This bowl takes a heap of loose, lightly oiled steel pins, 3 × 14 mm, and delivers them in single file, end to end. Its drive twists it ±0.3° about its axis at 52 Hz and lifts it 0.15 mm.

Datum: the axis and the underside; x to the right, y to the rear.

- Below: a flat plate of 200 mm diameter with a 20 mm spigot, 4.5 mm high, and three M6 threads evenly spaced on a 40 mm radius, one of them straight to the rear.
- Outlet: pins leave toward the front at x = −120 mm. A fixed track, 20 mm wide, takes them over. Its end is at y = −42 mm and its groove's floor 44.4 mm up. Bowl and track must never touch.
- Room: 290 mm diameter, 80 mm high.
- A sheet wiper and an outlet cover are screwed to the rim.
- A cone, 166 mm across and 13 mm high, lies on the bowl's floor and keeps the pins out at the foot of the track. An M8 screw in the spigot holds it.
- One pin a second. 20 a year.

The pins must climb to the outlet, lose their neighbours and leave in line. A track 10 mm wide rises 14 mm a turn for about three turns. Each turn lies 10 mm further out than the last, so a cutter reaches all of it from above.

The track leans 15° toward its wall, into a gutter where the pins run 4.2 mm from that wall. Near the top a scallop leaves a ledge of 5.5 mm. A pin in the gutter stays on it; a second one beside it, centred at 7.2 mm, falls back.

The outlet's groove is 3.8 mm wide behind an 8 mm funnel. Its floor is 46 mm up, so pins step down to the track. At the outlet the bowl ends at y = −40 mm, and its 0.6 mm swing stays within the 2 mm gap.

It is turned to 260 mm across from a 304 disc of 265 mm, then milled. Sprayed polyurethane grips the oiled pins.

The part in build123d (millimetres):

```python
"""Bowl."""

import math
from collections import namedtuple
from functools import cache
from build123d import *

PITCH = {3: 0.5, 4: 0.7, 5: 0.8, 6: 1, 8: 1.25, 16: 2}
TAP_DRILL = {3: 2.5, 4: 3.3, 5: 4.2, 6: 5, 8: 6.8, 16: 14}
CLEARANCE = {3: 3.4, 4: 4.5, 5: 5.5, 6: 6.6, 8: 9}
SUNK_HEAD = 2.24  # ISO 10642, in diameters
LEAD_IN = 0.5
DRILL_POINT = 118
FACES = {"+X": (1, 0, 0), "-X": (-1, 0, 0), "+Y": (0, 1, 0), "-Y": (0, -1, 0), "+Z": (0, 0, 1), "-Z": (0, 0, -1)}
Bore = namedtuple("Bore", "at out d depth blind thread thread_depth pitch seat seat_depth sink reamed", defaults=(False, 0, 0, 0, 0, 0, 0, False))


def grid(us, vs):
    return [(u, v) for u in us for v in vs]


def both(size, about=0):
    return (about - size, about + size)


def polar(radius, angle):
    return (radius * math.cos(math.radians(angle)), radius * math.sin(math.radians(angle)))


def bores(face, level, points, d, depth, **more):
    """Holes in the face that looks toward `face` and lies at `level`; points give the other two coordinates, in x, y, z order."""
    k = "XYZ".index(face[1])
    return [Bore((*p[:k], level, *p[k:]), FACES[face], d, depth, **more) for p in points]


def countersunk(face, level, points, m, depth):
    return bores(face, level, points, CLEARANCE[m], depth, sink=round(SUNK_HEAD * m + 0.05, 1))


def tapped(face, level, points, m, depth):
    """Blind: drilled three pitches deeper than the thread."""
    return bores(face, level, points, TAP_DRILL[m], depth + 3 * PITCH[m], blind=True, thread=m, thread_depth=depth, pitch=PITCH[m])


BOWL_R, BOWL_FOOT_R, BOWL_H, BOWL_RIM, BOWL_FLOOR = 130, 97, 57, 11, 6
TRACK_STEP, TRACK_RISE, HALF_TURNS = 10, 14, range(-2, 6)  # the spiral: width and rise a turn; it is made of half circles, and the first two lie level with the floor
TRACK_BANK, GUTTER_R, GUTTER_DEEP, GUTTER_AT = 15, 4, 1.3, 4.2  # the track leans toward its wall, into a gutter in which the pins run
TRACK_END = BOWL_FLOOR + TRACK_RISE * HALF_TURNS.stop / 2
OUTLET_R, OUTLET_W, OUTLET_END, OUTLET_Z = 120, 3.8, -40, both(2, TRACK_END)
FUNNEL_W, FUNNEL_END, OUTLET_SEAT = 8, -18, 6  # the outlet's mouth is wider than the ledge before it
BOWL_WELL_R, BOWL_NOTCH, BOWL_NOTCH_R = 84, -108.5, 3.2
OUTLET_SEAT_Y = (OUTLET_END - BOWL_NOTCH_R, OUTLET_SEAT)  # the cover's seat runs past the notch's round, so that the rim ends blunt
REJECT_D, REJECT_LEDGE, REJECT_ANGLES, REJECT_Z = 16, GUTTER_AT + 1.3, (162, 176), TRACK_END - TRACK_RISE + 1.5  # a scallop, longer than two pins, narrows the track to one file
SPIGOT_D = 20
BOWL_SCREWS = [polar(40, a) for a in (90, 210, 330)]
WIPER_AT = (116.8, 10)
WIPER_TURN = 120
WIPER_SCREW = (4, -10)
WIPER = Pos(*WIPER_AT, BOWL_H) * Rot(0, 0, WIPER_TURN)
OUTLET_SCREWS = grid([-114], (-26, -35))
BOWL_FLOOR_HOLES = countersunk("+Z", BOWL_FLOOR, BOWL_SCREWS, 6, BOWL_FLOOR)
BOWL_RIM_HOLES = tapped("+Z", BOWL_H, [tuple((WIPER * Pos(*WIPER_SCREW)).position)[:2]], 3, 6) + tapped("+Z", OUTLET_Z[1], OUTLET_SCREWS, 3, 6)


def shifted(points, by):
    return [(x + by[0], y + by[1]) for x, y in points]


def slab(xs, ys, zs, mode=Mode.ADD):
    """A block between two values of x, of y and of z."""
    with Locations((sum(xs) / 2, sum(ys) / 2, sum(zs) / 2)):
        Box(abs(xs[1] - xs[0]), abs(ys[1] - ys[0]), abs(zs[1] - zs[0]), mode=mode)


def outline(points, plane=Plane.XY):
    """A sketch through points; a third number rounds that corner."""
    with BuildSketch(plane) as sketch:
        with BuildLine():
            Polyline([p[:2] for p in points], close=True)
        make_face()
        for x, y, radius in (p for p in points if len(p) > 2):
            fillet(sketch.vertices().sort_by_distance((x, y, 0))[0], radius)
    return sketch.sketch


def turned(points):
    """Revolves a half section (radius, z) about z."""
    revolve(outline(points, Plane.XZ), Axis.Z)


def mouth(hole):
    return Location(Plane(hole.at, z_dir=hole.out))


@cache
def bore_shape(hole):
    r, side = (hole.thread or hole.d) / 2, []
    if hole.seat:
        side += [(hole.seat / 2, 0), (hole.seat / 2, -hole.seat_depth), (r, -hole.seat_depth)]
    else:
        side += [(hole.sink / 2, 0), (r, r - hole.sink / 2)] if hole.sink else [(r, 0)]
    if hole.thread and hole.blind:
        side += [(r, -hole.thread_depth), (hole.d / 2, -hole.thread_depth)]
        r = hole.d / 2
    point = r / math.tan(math.radians(DRILL_POINT / 2)) if hole.blind else 0
    points = dict.fromkeys([(0, 0), *side, (r, -hole.depth), (0, -hole.depth - point)])
    return Solid.revolve(Face(Wire.make_polygon([(x, 0, z) for x, z in points])), 360, Axis.Z)


def drill(holes):
    """Cuts a table of holes from the piece that is being built."""
    for size in sorted({h.d for h in holes}):
        add([bore_shape(h._replace(at=0, out=0)).moved(mouth(h)) for h in holes if h.d == size], mode=Mode.SUBTRACT)


def half_turn(k):
    """Centre x, wall radius, start angle and sweep of the spiral's half circle k; the pins climb anticlockwise."""
    back = HALF_TURNS[-1] - k
    return (TRACK_STEP / 4 * (1 if back % 2 else -1), OUTLET_R + GUTTER_AT - TRACK_STEP / 4 - back * TRACK_STEP / 2,
            180 * (back % 2), 180 if back else REJECT_ANGLES[1])


def track_line(k):
    """Start height and rise a turn of half circle k: the track leaves the floor flush and at its full width."""
    return (BOWL_FLOOR + k * TRACK_RISE / 2, TRACK_RISE) if k >= 0 else (BOWL_FLOOR, 0)


def gutter_line(k):
    """The same for the gutter's bottom, which sinks into the floor over the half circle before the track."""
    return (track_line(k)[0] - GUTTER_DEEP, TRACK_RISE) if k >= 0 else (BOWL_FLOOR + 0.2, -2 * (GUTTER_DEEP + 0.2))


def along_spiral(k, section, z, rise):
    """What a section, given by its distances inside the wall and its heights over that line, sweeps out on half circle k."""
    centre, radius, start, swept = half_turn(k)
    over = 10
    with BuildPart() as room:
        face = outline([(radius - p[0], z - rise * over / 360 + p[1], *p[2:]) for p in section], Plane.XZ.rotated((0, 0, -over)))
        if rise:
            climb = Edge.make_helix(abs(rise), abs(rise) * (swept + 2 * over) / 360, radius).rotate(Axis.Z, -over)
            sweep(face, climb if rise > 0 else climb.mirror(Plane.XY), is_frenet=True)
        else:
            revolve(face, Axis.Z)
        Cylinder(radius, 4 * BOWL_H, arc_size=swept, align=None, mode=Mode.INTERSECT)
    return room.part.moved(Pos(centre, 0) * Rot(0, 0, start))


BANK_SLOPE = math.tan(math.radians(TRACK_BANK))
GUTTER_CORNER = (GUTTER_AT - GUTTER_R, GUTTER_R * (1 - BANK_SLOPE - 1 / math.cos(math.radians(TRACK_BANK))))
GUTTER = [(*GUTTER_CORNER, GUTTER_R), (GUTTER_CORNER[0] + TRACK_STEP, GUTTER_CORNER[1] + TRACK_STEP * BANK_SLOPE),
          (GUTTER_CORNER[0] + TRACK_STEP, 2 * GUTTER_R), (GUTTER_CORNER[0], 2 * GUTTER_R)]
TRACK_ROOM = [(-3, 0), (TRACK_STEP + 5, 0), (TRACK_STEP + 5, BOWL_H), (-3, BOWL_H)]
REJECT_CENTRE, LAST_WALL = half_turn(HALF_TURNS[-1])[:2]
REJECT_R = LAST_WALL - REJECT_LEDGE - REJECT_D / 2
FUNNEL_MOUTH = shifted([polar(r, REJECT_ANGLES[1]) for r in (LAST_WALL, LAST_WALL - FUNNEL_W)], (REJECT_CENTRE, 0))
OUTLET_WALLS = [[start, (x, FUNNEL_END), (x, OUTLET_END - 4)] for start, x in zip(FUNNEL_MOUTH, both(OUTLET_W / 2, -OUTLET_R))]


def reject_scallop():
    with BuildLine() as middle:
        CenterArc((REJECT_CENTRE, 0), REJECT_R, REJECT_ANGLES[0], REJECT_ANGLES[1] - REJECT_ANGLES[0])
    with BuildSketch(Plane.XY.offset(REJECT_Z)) as scallop:
        SlotArc(middle.edge(), REJECT_D)
    return scallop.sketch


def bowl_blank():
    with BuildPart() as blank:
        turned([(SPIGOT_D / 2 + LEAD_IN, 0), (BOWL_FOOT_R, 0), (BOWL_R, BOWL_H - BOWL_RIM), (BOWL_R, BOWL_H), (BOWL_WELL_R, BOWL_H),
                (BOWL_WELL_R, BOWL_FLOOR), (SPIGOT_D / 2, BOWL_FLOOR), (SPIGOT_D / 2, LEAD_IN)])
    return blank.part


with BuildPart() as bowl:
    add(bowl_blank())
    for k in HALF_TURNS:
        add(along_spiral(k, TRACK_ROOM, *track_line(k)), mode=Mode.SUBTRACT)
    for k in HALF_TURNS[1:]:
        add(along_spiral(k, GUTTER, *gutter_line(k)), mode=Mode.SUBTRACT)
    extrude(reject_scallop(), BOWL_H, dir=(0, 0, 1), mode=Mode.SUBTRACT)
    slab((-BOWL_R - 1, -BOWL_WELL_R), OUTLET_SEAT_Y, (OUTLET_Z[1], BOWL_H), Mode.SUBTRACT)  # seat of the outlet cover
    extrude(outline(OUTLET_WALLS[0] + OUTLET_WALLS[1][::-1], Plane.XY.offset(OUTLET_Z[0])), BOWL_H, dir=(0, 0, 1), mode=Mode.SUBTRACT)
    notch = [(-BOWL_R, OUTLET_END), (BOWL_NOTCH, OUTLET_END, BOWL_NOTCH_R), (BOWL_NOTCH, -BOWL_R), (-BOWL_R, -BOWL_R)]
    extrude(outline(notch), BOWL_H, dir=(0, 0, 1), mode=Mode.SUBTRACT)  # room for the feed track
    drill(BOWL_FLOOR_HOLES + BOWL_RIM_HOLES)

result = bowl.part
```
